A drone's battery slides in from the front and must not slide out again; this piece stops it. Datum: the stop plane is y 0, forward is +y, and the tray's top is z 0.

- Stands on the tray's nose, which is 40 mm wide and ends at y 10 with 6 mm corner radii.
- Two M2.5 screws come up through the tray at x ±13, y 4, and reach 4.5 mm above it.
- The battery rests at z 2. It is 28 mm high, 31 mm when old and swollen, with 2.5 mm edge radii.
- The ceiling is at z 36.5, and its front edge is at y -20.5. The battery is lifted over this piece by hand, without tools, and a strap then holds it down.
- In a 10 g stop, the battery pushes forward with 28 N.
- It is also the foremost point between the front rotors, so it can strike poles and table edges.
- 300 a year.

Height is the one real choice. A swollen battery leaves 36.5 - 31 = 5.5 mm to pass through, so the lip is 5.5 mm high and no more. Held level, such a battery would have no play at all, so it goes in tilted, rear end down. Even at the end of its way, when it slopes from the lip's top down to z 2 over its 135 mm, its underside is at 5.5 - 3.5 x 20.5 / 135 = 5.0 mm below the ceiling's front edge, which leaves 0.5 mm above it. It then overlaps the battery's end by 3.5 mm. The battery's rounded lower edge takes up 2.5 mm of that and the radius on top of the stop face 0.8 mm. Only 0.2 mm of flat meets flat, so the strap has to keep the battery from climbing.

The block fills the nose, 40 x 10 mm, with the same 6 mm corners. A 2 mm ramp at the upper front edge guides the battery up, and 0.8 mm radii keep the top from cutting its wrapper.

PA12 is tough enough for a bumper, and 300 a year don't pay for a mould, so it is powder printed. Printed threads would wear, so 3.5 mm holes take heat-set M2.5 inserts. They are printed upright to come out round.

The part in FreeCAD (millimetres):

```python
"""Battery lip. Stands on the tray's nose, with its stop face on y = 0."""

import FreeCAD as App
import Part
from FreeCAD import Vector

INSERT_D = 3.5
TRAY_NOSE_W = 40
TRAY_EAR_R = 6
BATTERY_L = 135
BATTERY_Y = 12
BATTERY_PLAY = 1  # at each end stop
LIP_L, LIP_H, LIP_PITCH, LIP_RAMP, LIP_EDGE = 10, 5.5, 26, 2, 0.8  # front stop and bumper: the pack slides in over it and drops behind it
LIP_Y = BATTERY_Y + BATTERY_L / 2 + BATTERY_PLAY


def pair(x, y):
    return [(x, y), (-x, y)]


LIP_HOLES = pair(LIP_PITCH / 2, LIP_Y + (LIP_L - LIP_RAMP) / 2)

outline = Part.makeBox(TRAY_NOSE_W, LIP_L, LIP_H, Vector(-TRAY_NOSE_W / 2, 0, 0))
ears = [
    e for e in outline.Edges
    if abs(e.CenterOfMass.y - LIP_L) < 1e-6 and abs(e.CenterOfMass.z - LIP_H / 2) < 1e-6
]
outline = outline.makeFillet(TRAY_EAR_R, ears)

points = [(0, 0), (LIP_L, 0), (LIP_L, LIP_H - LIP_RAMP), (LIP_L - LIP_RAMP, LIP_H), (0, LIP_H), (0, 0)]
profile = Part.makePolygon([Vector(-TRAY_NOSE_W, y, z) for y, z in points])
side = Part.Face(profile).extrude(Vector(2 * TRAY_NOSE_W, 0, 0))
top = [
    e for e in side.Edges
    if abs(e.CenterOfMass.x) < 1e-6 and abs(e.CenterOfMass.z - LIP_H) < 1e-6
]
side = side.makeFillet(LIP_EDGE, top)

lip = outline.common(side)
for x, y in LIP_HOLES:
    lip = lip.cut(Part.makeCylinder(INSERT_D / 2, LIP_H + 2, Vector(x, y - LIP_Y, -1)))

result = lip.removeSplitter()
Part.show(result)
```
